- Two of these tie a welded tube frame to the gear ring that turns it, above and below the axis. 120 a year.
- Datum: the axis of rotation and the ring's flat face.
- The frame's two rails touch the ring's face. Their inner sides are 150 mm either side of the axis. A cross tube joins them, with its near edge 245 mm from the axis.
- The ring has two M10 threads for each plate, 65 mm either side of the centreline and 221.7 mm from the axis. The bolts come from the frame's side with washers 30 mm wide.
- Load: up to about 1.2 kN of pull a bolt, plus the clamping force.
- The frame is steel, powder-coated, used on building sites.

The plate fills the space between the rails: 300 mm long, welded to both rails and along the cross tube. Its back lies flush with the rails, so rails and plate meet the ring in one plane and the bolts do not bend it when they clamp.

The bolts sit only 23 mm from the cross tube, so the plate is a short bracket. Taking 60 mm of it to carry one bolt, 1,200 N × 23 mm / 403 mm³ gives about 70 MPa in 6.35 mm S355. The 57 mm width leaves 34 mm from the bolts to the free edge, more than the washer needs.

It is laser-cut with its two holes in the same pass. They are 11 mm for M10, which takes up the scatter of a welded frame.

CAD program (CadQuery, mm):

```python
"""Bolt plate.

The origin is the middle of the face away from the ring, 216.5 mm from the axis of rotation.
y points away from the axis, to the cross tube; z points to the ring, whose flat face is at z = T6.
"""

import cadquery as cq
from math import sqrt

T6 = 6.35
CROSS_Z = 270
DEPTH = 30
RAIL = (DEPTH, 50, 4)
RAIL_Y = 175
RAIL_IN = RAIL_Y - RAIL[1] / 2
BOLT_R, PLATE_BOLT_Y, BOLT_PLATE_W = 231, 65, 57
PLATE_BOLT_Z = sqrt(BOLT_R**2 - PLATE_BOLT_Y**2)
BOLT_PLATE_Z = CROSS_Z - RAIL[1] / 2 - BOLT_PLATE_W / 2
BOLT_Y = PLATE_BOLT_Z - BOLT_PLATE_Z

result = (
    cq.Workplane("XY")
    .rect(2 * RAIL_IN, BOLT_PLATE_W)
    .extrude(T6)
    .pushPoints([(-PLATE_BOLT_Y, BOLT_Y), (PLATE_BOLT_Y, BOLT_Y)])
    .circle(11 / 2)
    .cutThruAll()
)
```
